- Closes the oval mouth of a pressure tank from inside. It must go in and out through that mouth by turning and tipping.
- Datum: the level underside of the mouth's lip, height 0; X and Y cross at the mouth's centre.
- Mouth: 79 mm along X, 95 mm along Y, lip 2.5 mm thick. The underside is flat out to 94 by 110 mm.
- Seal: O-ring, 84 mm inside, 4.5 mm cord. The clamp leaves it 3.9 mm high.
- Clamp: two upright ears stand on the lid at X ±28 to ±30, 20 mm long, and lift it with 320 N. Their pivot is at height 35. The clamp's lever rests on the lid near Y −41, height 11.
- Pressure: 9 bar, 13.5 at proof; about 3,000 fills. The rubber must not carry the thrust.
- Clean water below. 3,000 a year.

The thrust reaches π × 44.5 × 52.5 × 0.9 = 6.6 kN, so steel must land on steel. I draw the lid from 2 mm 304 and turn its rim up into a channel, 5.4 mm wide and 3.7 mm deep, around the O-ring. The clamp squeezes the cord to 3.9 mm; pressure then lifts the lid 0.2 mm and the rim meets the lip. The squeeze ends at 18%.

The rim measures 93 by 109 mm. Its 93 mm way passes the mouth's 95 mm way, yet it overlaps the lip by 7 mm.

The raised middle, 78.2 by 94.2 mm, centres the lid with 0.4 mm play a side and stretches the O-ring about 3%, which holds it. Its top stands at height 15 as a slight crown of 226 mm radius, stiffer than a flat plate. I estimate 170 MPa in the radii at 9 bar, so a slight set at proof is possible and must be tested.

The part in CadQuery (millimetres):

```python
"""Lid."""

import cadquery as cq

HEAD_T = 2.5
MOUTH_X = 79 / 2
MOUTH_Y = 95 / 2
LIP_Z = 496.5
LID_T, LID_CROWN_R = 2, 226  # at 9 bar 105 MPa in the middle of the slight crown and 170 in the radii
LID_PLAY = 0.4
LID_X, LID_Y = MOUTH_X - LID_PLAY, MOUTH_Y - LID_PLAY
LID_Z, LID_R = 509, 5
CORD, SQUEEZE = 4.5, 0.6  # O-ring 84 x 4.5, stretched 3 % round the lid and squeezed so far by the bail
CHANNEL_W, CHANNEL_H, CHANNEL_R = 5.4, 3.7, 2  # on the lip it squeezes the O-ring 18 % and is 85 % full; its narrow way passes the mouth's long way
CHANNEL_Z = LIP_Z - HEAD_T - CORD + SQUEEZE


def lid_form(inset, reach=CHANNEL_W + 5 * LID_T):
    """All that lies under the lid's outer (0) or inner face, up to the rim's top; z = 0 on the channel's floor."""
    height = LID_Z - CHANNEL_Z
    crown = cq.Workplane("XZ", origin=(0, 0, height - LID_CROWN_R)).sphere(LID_CROWN_R - inset)
    base = (
        cq.Workplane("XY", origin=(0, 0, -inset))
        .ellipse(LID_X + reach, LID_Y + reach)
        .extrude(inset - 3 * LID_T)
    )
    rim = (
        cq.Workplane("XY", origin=(0, 0, -inset))
        .ellipse(LID_X + reach, LID_Y + reach)
        .ellipse(LID_X + CHANNEL_W + inset, LID_Y + CHANNEL_W + inset)
        .extrude(CHANNEL_H + inset)
    )
    return (
        cq.Workplane("XY", origin=(0, 0, -inset))
        .ellipse(LID_X - inset, LID_Y - inset)
        .extrude(height + LID_T)
        .intersect(crown)
        .faces(">Z")
        .edges()
        .fillet(LID_R - inset)
        .union(base)
        .union(rim)
        .faces("|Z")
        .faces("<Z[1]")
        .edges()
        .fillet(CHANNEL_R + inset)
    )


result = lid_form(0).cut(lid_form(LID_T))
```
